Design the left pivot of a tilting cradle. It is pushed out from inside the cradle once that hangs between its uprights. Distances run outward from the machined inner face of the cradle's end plate.

- 0 to 22.6: the end plate, with a 61 mm hole that doesn't locate you, its inner edge chamfered 1 mm. Its flat inner face is 116 across, with six M10 threads on an 86 circle, the first at 30°.
- 22.6 to 73.4: a gear sector with a 60 mm bore. This locates you.
- 74 to 148: a greased bronze bush of nominal 60 bore.
- 165: a cover, which you mustn't touch.

The bush presses with up to 44 kN in work, and about 60 kN if the cradle is driven against its hard stop, centred at 113. The pivot turns slowly with the cradle through 105°, and should outlast several bushes. 60 a year.

The free length is short: from the sector's outer face to the middle of the bush is 40 mm. At the hard stop, bending is 60 × 40 = 2,400 N m, which on a 60 mm shaft is 113 MPa.

Wear decides the material more than strength does. I turn it from 42CrMo4, induction harden it and grind it to 59.98, a close slip fit in the sector and a hard running face for the bronze.

A flange of 112 × 14 stays on the inside, with six 11 mm holes, so the pivot goes in and comes out while a crane holds the cradle in its place. The fillet under it is only 1 mm, to clear the edge of the plate's hole.

The shaft is 155.4 long. It passes the bush by 7 and ends 10 short of the cover, and its slim end chamfer finds the bores.

CAD program (build123d, mm):

```python
"""Long trunnion."""

import math
from build123d import *

T25 = 25.4
T51 = 50.8
THREADS = {3: (0.5, 3.4, 5.5, 2.5), 4: (0.7, 4.5, 7, 3), 6: (1, 6.6, 10, 5), 8: (1.25, 9, 13, 6), 10: (1.5, 11, 16, 8), 12: (1.75, 13.5, 18, 10), 16: (2, 17.5, 24, 14)}
SLIP = 0.02
SKIM = 1.4
SECTOR_T = T51  # the width of its teeth; the web is left as thick
CRADLE_HALF = 558
CRADLE_LEFT = SECTOR_T - CRADLE_HALF  # the face that the sector bears on
PIN_D, PIN_FLANGE_D, PIN_FLANGE_T, PIN_PCD, PIN_SCREWS, PIN_END, PIN_FILLET = 60, 112, 14, 86, 6, 640, 1
CHEEK_LEFT_X = CRADLE_LEFT - SKIM + T25
PIN_LEFT_X = CHEEK_LEFT_X - SKIM
BOTTOM = (Align.CENTER, Align.CENTER, Align.MIN)
CUT = Mode.SUBTRACT


def turned(profile, mode=Mode.ADD):
    """Revolves a closed profile of (radius, z) points about Z."""
    revolve(Face(Wire.make_polygon([(r, 0, z) for r, z in profile])), Axis.Z, mode=mode)


def circle_of(pcd, count, start=0):
    return [(pcd / 2 * math.cos(a), pcd / 2 * math.sin(a)) for a in (math.radians(start + 360 * k / count) for k in range(count))]


def drilled(points, d, start, end):
    """Plain holes along Z."""
    with Locations(*[(x, y, start) for x, y in points]):
        Cylinder(d / 2, end - start, align=BOTTOM, mode=CUT)


PIN_HOLES = circle_of(PIN_PCD, PIN_SCREWS, 30)
length = PIN_END + PIN_LEFT_X

r, flange = (PIN_D - SLIP) / 2, PIN_FLANGE_D / 2
with BuildPart() as pin:
    turned([(0, -PIN_FLANGE_T), (flange - 1, -PIN_FLANGE_T), (flange, 1 - PIN_FLANGE_T), (flange, 0), (r, 0), (r, length - 3), (r - 1.5, length), (0, length)])
    fillet(pin.edges().filter_by_position(Axis.Z, 0, 0).filter_by(GeomType.CIRCLE).sort_by(SortBy.RADIUS)[0], PIN_FILLET)
    drilled(PIN_HOLES, THREADS[10][1], -PIN_FLANGE_T, 0)

result = pin.part
```
